Inside a toy-robot camera, this part joins the pan motor to the chest and carries the turning neck; 100,000 are needed a year. Measured from the pan axis (y forward) and in height above the table, the motor's face lies at 75 mm, with an 8 mm hub 1.5 mm high and ear holes at x ±15.5, y 7. The neck's 8 mm toe reaches down to 76.9 mm, and its 13 mm flange sets 1.3 N down at 79.2 mm. A wire harness, fixed near 12 mm radius at 215° from x, coils above that level out to 14 mm radius. The neck's lug, 4.8 mm wide, sweeps from 87.4 to 90 mm high out to 16 mm radius, and must stop just past 160° either way from straight ahead, against 0.5 N m. The chest offers two 1.1 mm ribs at x ±11, slotted for 77.2 to 79.2 mm up to y 17.3, and two boss faces at x ±15.7, y 2.2, height 69.5.

Everything hangs on one 2 mm plate at the height of the chest's slots, so it slides in from behind; notches in its front edge find the ribs. Two ears hang down to the boss faces and take screws from behind.

One 8.2 mm bore centres the motor's hub and bears the neck's toe, so shaft and neck share an axis without adjustment. The flange runs on the plate round it. The motor screws into bosses that go on above the plate, which makes them 7.5 mm long; up to the plate's top there would be only 4.2 mm for the thread.

A bowl of 14.6 mm inner radius keeps the coil in. A tab underneath takes a cable tie, and a notch beside it lets the harness be laid in sideways.

The stop is a block on the bowl's rim, level with the lug. At 15.3 mm radius, 0.5 N m is 33 N; over 5.6 x 1.4 mm that shears it with about 4 MPa, easy for ABS. It is injection moulded and parts on the plate, with two side pins for the ears' holes.

The part in build123d (millimetres):

```python
"""Pan mount. Carries the neck's toe and the harness's coil on top, and the pan motor below"""

import math
from build123d import *

RIB = 1.1
DRAFT = 0.6
SIDES = (1, -1)
SCREW = dict(d=2.0, head=3.8, pilot=1.6, clear=2.3, boss=4.4, well=4.5, tube=6.6)
PAN = 160
CAN_OFFSET = 7
EARS = 31
EAR_AT = [(s * EARS / 2, CAN_OFFSET) for s in SIDES]
PAN_FACE = 75
JOURNAL_PLAY = 0.1
TOE_D = 8
FOOT_Z = (87.4, 92.2)
LUG_W, LUG_H = 4.8, 2.6
MOUNT_W, MOUNT_FRONT, MOUNT_Z, MOUNT_RIB_X, MOUNT_NOTCH = 28, 19.5, (77.2, 79.2), 11, 2.5
BOWL_R, BOWL_WALL, BOWL_TOP, MOUNT_BOSS_Z = 16, 1.4, 87, 82.5  # the harness lies in the bowl like a clock's spring
MOUNT_SCREWS, MOUNT_EAR, MOUNT_EAR_Y = [(s * 15.7, 69.5) for s in SIDES], (5.4, 2.4), 1
TIE_ANGLE = 215
TIE_R = 12
TIE_Z = 74.8
TIE_TAB = (1.6, 3.4, 4.8)
BASE = (Align.CENTER, Align.CENTER, Align.MIN)
LEAN = math.tan(math.radians(DRAFT))
CUT, KEEP = Mode.SUBTRACT, Mode.INTERSECT


def across_y(y, way, points):
    """Places at (x, z) in the plane y, whose z points toward way * y."""
    return Locations([Plane((x, y, z), (1, 0, 0), (0, way, 0)) for x, z in points])


def post(d, length, mode=Mode.ADD):
    """A round boss or well that widens from its tip by the draft."""
    Cone(d / 2, d / 2 + LEAN * length, length, align=BASE, mode=mode)


def rib(width, height, length, mode=Mode.ADD):
    """A rib that widens from its tip by the draft."""
    grow = LEAN * length
    Wedge(width, length, height, -grow, -grow, width + grow, height + grow, rotation=(90, 0, 0), align=(Align.CENTER, Align.MIN, Align.CENTER), mode=mode)


def bore(d, depth):
    Cylinder(d / 2, depth, align=BASE, mode=CUT)


def pilot(screw, depth):
    """The hole that a tapping screw cuts its thread in, with a lead-in."""
    mouth = screw["pilot"] / 2 + 0.03
    Cone(mouth, mouth - LEAN * depth, depth, align=BASE, mode=CUT)
    Cone(screw["d"] / 2 + 0.1, screw["pilot"] / 2, 0.3, align=BASE, mode=CUT)


def mirrored(points):
    """A half outline, completed across x = 0."""
    return [*points, *((-x, z) for x, z in reversed(points) if x)]


TIE_PLACE = Rot(0, 0, TIE_ANGLE) * Pos(TIE_R, 0, TIE_Z)
MOUNT_SEAT = [MOUNT_EAR_Y + s * (MOUNT_EAR[1] / 2 + 0.03) for s in SIDES]  # front and rear face of the ears, at their screws

under, top = MOUNT_Z
ear_x, ear_z = MOUNT_SCREWS[0]
with BuildPart() as mount:
    with BuildSketch(Plane.XY.offset(under)):
        Circle(BOWL_R + 0.2)
        with Locations((0, MOUNT_FRONT)):
            RectangleRounded(MOUNT_W, MOUNT_FRONT - CAN_OFFSET, 1, align=(Align.CENTER, Align.MAX))
        with Locations((0, CAN_OFFSET + 3)):
            RectangleRounded(2 * ear_x + MOUNT_EAR[0] + 0.4, CAN_OFFSET + 4.4, 1, align=(Align.CENTER, Align.MAX))
        with Locations([(s * MOUNT_RIB_X, MOUNT_FRONT) for s in SIDES]):  # these notches find the chest's ribs
            Polygon(*mirrored([(RIB / 2 + 0.15, -MOUNT_NOTCH), (RIB / 2 + 0.15, -0.8), (RIB / 2 + 0.75, 0)]), align=None, mode=CUT)
    extrude(amount=top - under)
    with BuildSketch(Plane.XZ):
        Polygon((BOWL_R - BOWL_WALL - 0.1, top), (BOWL_R + 0.1, top), (BOWL_R, BOWL_TOP), (BOWL_R - BOWL_WALL, BOWL_TOP), align=None)
    revolve(axis=Axis.Z)
    with BuildSketch(Plane.XY.offset(BOWL_TOP)):  # the pan stop: the lug's flanks meet it just past the range
        flank = [Vector(-LUG_W / 2, y).rotate(Axis.Z, PAN + 0.5) for y in (BOWL_R - 3, BOWL_R + 1)]
        Polygon(*mirrored([(p.X, p.Y) for p in flank]), align=None)
        Circle(BOWL_R, mode=KEEP)
        Circle(BOWL_R - BOWL_WALL, mode=CUT)
    extrude(amount=FOOT_Z[0] + LUG_H - BOWL_TOP, dir=(0, 0, 1))
    with Locations((0, 0, PAN_FACE + 0.3)):  # one bore pilots the motor's hub and bears the neck's toe
        post(TOE_D + 3, under - PAN_FACE - 0.3)
        bore(TOE_D + 2 * JOURNAL_PLAY, top - PAN_FACE)
    chamfer([e for e in mount.edges().filter_by(GeomType.CIRCLE) if e.radius < TOE_D / 2 + 0.5 and e.is_closed], 0.3)
    with Locations([Pos(x, y, MOUNT_BOSS_Z) * Rot(180, 0, 0) for x, y in EAR_AT]):
        post(SCREW["boss"], MOUNT_BOSS_Z - top)
    with Locations([(x, y, PAN_FACE) for x, y in EAR_AT]):
        post(SCREW["boss"], under - PAN_FACE)
        pilot(SCREW, MOUNT_BOSS_Z - PAN_FACE)
    with Locations([(x, MOUNT_EAR_Y, z - MOUNT_EAR[0] / 2) for x, z in MOUNT_SCREWS]):
        rib(*MOUNT_EAR, under - ear_z + MOUNT_EAR[0] / 2)
    with across_y(MOUNT_SEAT[1] - 0.5, 1, MOUNT_SCREWS):
        bore(SCREW["clear"], MOUNT_EAR[1] + 1)
    with Locations(TIE_PLACE * Pos(-TIE_TAB[0] / 2, 0, -TIE_TAB[2] / 2)):  # the harness is tied to this tab
        rib(TIE_TAB[0] - 0.06, TIE_TAB[1] - 0.06, under - TIE_Z + TIE_TAB[2] / 2)
    with Locations(TIE_PLACE * Pos(3.05, 0, 0)):  # and is laid in through this notch
        Box(6, TIE_TAB[1] + 0.6, top - TIE_Z, align=BASE, mode=CUT)
    with Locations(TIE_PLACE * Pos(3.2, 0, top - TIE_Z)):
        rib(6, TIE_TAB[1] + 0.6, BOWL_TOP - top, CUT)

result = mount.part
```
